- Closes an unused cable opening in the floor of a network cabinet. It is fitted from below and removed by hand, without tools.
- Datum: middle of the opening, on the outside of the floor; y to the rear, z into the cabinet.
- Opening: 146 mm wide, 70 mm front to rear, in painted sheet 0.8 mm thick.
- Cable-tie holes of 4 mm lie at x ±81, y -34 and stay open.
- Below the floor only 2.7 mm is free before the cabinet's underside. Above it, 25 mm is free. The cabinet's back wall stands 13 mm behind the opening.
- Load: its own weight and a finger's push. No gap may pass a 12.5 mm probe.
- UL 94 V-0; dry rooms; 3,000 a year.

A latch that springs by hand and a plate that hides the opening suit one moulding, in ABS of V0 grade.

The plate is 2 mm thick, so it stays within the 2.7 mm below the floor. It overlaps the opening by 4 mm, except at the latch and the hooks, and ends 2 mm short of the tie holes. A grid of ribs 3 mm high and 1.4 mm thick stiffens it; they are thinner than the plate, to limit sink marks.

Two hooks go over the front edge first. Then the rear swings up until a barb on a springy arch, 15 mm wide and 12 mm high, snaps over the rear edge with 0.8 mm of catch. A fingertip between the arch and the back wall pushes the arch's rear leg forward, low down, to free it; a push at the top only drives the barb further over the edge. Hooks and barb stand 1.3 mm above the plate, which leaves 0.5 mm for paint and play.

Windows in the plate under the hooks let the mould form them without slides.

CAD program (CadQuery, mm):

```python
"""Cable cover. Origin: middle of the opening, on the outside of the sheet. Hooks at the front, latch at the rear."""

from math import radians, tan
import cadquery as cq

T = 0.8  # thickness of the floor's sheet
CORNER_R = 3
ENTRY_W = 146
ENTRY_L = 70
SHUT_OFF = 3  # slope of faces beside which mould steel meets steel
COVER_T, COVER_RIM = 2, 4
COVER_EDGE, CATCH_Z = ENTRY_L / 2 - 0.2, T + 0.5  # hooks and latch have this play on the sheet, for its coat
RIB_T, RIB_H, RIB_PITCH = 1.4, 3, (24, 15.5)
HOOK_X, HOOK_W, HOOK_T, HOOK_REACH = 2 * RIB_PITCH[0], 7, 1.6, 1.5
WINDOW = (HOOK_W + 1, HOOK_REACH + 0.5)
LATCH_W, LATCH_L, LATCH_H, LATCH_T = 15, 8, 12, 1.4
BARB_W, LATCH_REACH = 12, 1

edge, latch_y, lean = COVER_EDGE, COVER_EDGE - LATCH_L / 2, RIB_H * tan(radians(1))

outline = (
    cq.Sketch()
    .rect(ENTRY_W + 2 * COVER_RIM, ENTRY_L + 2 * COVER_RIM)
    .vertices()
    .fillet(CORNER_R)
)
cover = cq.Workplane("XY").placeSketch(outline).extrude(-COVER_T, taper=1)

ribs = (
    cq.Workplane("XY")
    .rarray(1, RIB_PITCH[1], 1, 4)
    .rect(ENTRY_W - 0.6, RIB_T)
    .extrude(RIB_H, taper=1)
)
cross_ribs = (  # cross ribs, sloped at their ends
    cq.Workplane("XZ")
    .rarray(RIB_PITCH[0], 1, 5, 1)
    .wedge(RIB_T, RIB_H, 2 * edge, lean, RIB_H, RIB_T - lean, 2 * edge - RIB_H,
           centered=(True, False, True))
)
cover = cover.union(ribs).union(cross_ribs)

for x in (HOOK_X, -HOOK_X):
    hook = (
        cq.Workplane("YZ", origin=(x, 0, 0))
        .polyline([(-edge, 0), (HOOK_T - edge, 0), (HOOK_T - edge, RIB_H), (-edge - HOOK_REACH / 2, RIB_H),
                   (-edge - HOOK_REACH, RIB_H - 1), (-edge - HOOK_REACH, CATCH_Z), (-edge, CATCH_Z)])
        .close()
        .extrude(HOOK_W / 2, both=True)
    )
    cover = cover.union(hook)

windows = (  # windows under the hooks
    cq.Workplane("XY", origin=(0, -edge - WINDOW[1] / 2, 0))
    .rarray(2 * HOOK_X, 1, 2, 1)
    .rect(*WINDOW)
    .extrude(-COVER_T)
)
notch = (  # notch in which the latch springs
    cq.Workplane("XY", origin=(0, edge + LATCH_T, 0))
    .box(LATCH_W + 2, 2 * LATCH_L, 2 * RIB_H)
)
cover = cover.cut(windows).cut(notch)

# latch: a springy arch with a barb on its free leg
latch = (
    cq.Workplane("XY", origin=(0, latch_y, 0))
    .rect(LATCH_W, LATCH_L)
    .extrude(LATCH_H, taper=SHUT_OFF)
    .faces(">Z")
    .edges("|X")
    .fillet(LATCH_T + 0.6)
)
arch_h = LATCH_H - LATCH_T
arch_base = LATCH_L / 2 - LATCH_T
arch_top = arch_base - arch_h * tan(radians(SHUT_OFF))
arch = (
    cq.Workplane("YZ", origin=(0, latch_y, 0))
    .polyline([(-arch_base, 0), (arch_base, 0), (arch_top, arch_h), (-arch_top, arch_h)])
    .close()
    .extrude(LATCH_W / 2, both=True)
    .faces(">Z")
    .edges("|X")
    .fillet(0.6)
)
barb = (
    cq.Workplane("YZ")
    .polyline([(edge - 0.5, CATCH_Z), (edge + LATCH_REACH, CATCH_Z), (edge + LATCH_REACH, CATCH_Z + 0.5),
               (edge - 0.5, CATCH_Z + RIB_H)])
    .close()
    .extrude(BARB_W / 2, both=True)
)

result = cover.union(latch.cut(arch)).union(barb)
```
